- Lets a square key shaft turn in the sheet wall of a clockwork toy, and keeps the spring core off that wall.
- Measured from the wall's inner face, outward positive: the bearing hole is 4.7 mm in diameter and runs from 0 to 1.4 mm. The core's end face lies 0.95 mm inward.
- Shaft: 2.5 mm square with 0.4 mm corners. The bush turns with it.
- End float toward the wall: 0.15 mm.
- The spring's inner coil, 12 mm inside, surrounds the inward end.
- Side load about 5 N from the wound spring; about 60 rpm at most, with a film of grease.
- 50,000 pieces a year.

A square shaft can't run in a round hole, so this part is a round journal with a square bore. Acetal slides well on steel sheet, and moulding gives both shapes at once. The pressure is only 5 / (4.6 × 1.4) = 0.8 MPa.

The journal is 4.6 mm, 0.1 mm under the hole. It stands out past the bearing, so the full 1.4 mm always carries. Over the shaft's corners 0.7 mm of wall remains.

A flange 6.4 mm across and 0.8 mm thick fills the space between core and wall and leaves the 0.15 mm float. It overlaps the hole's rim by 0.85 mm all round, and stays well inside the spring's coil. The bore is 2.46 mm, a light press on the shaft, with a lead-in at each end.

The model, in CadQuery:

```python
"""Bush. Z runs along the shaft from the middle of the frame: the wall's inner face is at z = -7.2, and outward is -Z."""

import cadquery as cq

INSIDE = 7.2  # middle of the frame to the inside of a wall
TIGHT = 0.04  # metal on metal, and square holes
FLOAT = 0.15  # end float on each side
REACH = INSIDE - FLOAT
LEAD = 0.2  # lead-in of bores and shaft ends
SQUARE = 2.5
SQUARE_R = 0.4
JOURNAL_D, JOURNAL_END = 4.6, 9.1
BUSH_D = 6.4
BUSH_FLANGE = 0.8


def square_hole(low, high):
    """The seat of the key shaft, with a lead-in at both ends."""
    sections = []
    for z, ease in ((low, LEAD / 2), (low + LEAD, 0), (high - LEAD, 0), (high, LEAD / 2)):
        side = SQUARE - TIGHT + 2 * ease
        section = cq.Sketch().rect(side, side).vertices().fillet(SQUARE_R - TIGHT / 2 + ease)
        sections.append(section.moved(cq.Location((0, 0, z))))
    return cq.Workplane("XY").placeSketch(*sections).loft(ruled=True)


CORE_START = BUSH_FLANGE - REACH

# The key shaft's journal in the frame; its flange lies between the wall and the core
bush = (
    cq.Workplane("XY", origin=(0, 0, -JOURNAL_END))
    .circle(JOURNAL_D / 2)
    .extrude(JOURNAL_END - REACH)
    .faces("<Z")
    .edges()
    .chamfer(LEAD)
    .faces(">Z")
    .workplane()
    .circle(BUSH_D / 2)
    .extrude(BUSH_FLANGE)
    .cut(square_hole(-JOURNAL_END, CORE_START))
)

result = bush
```
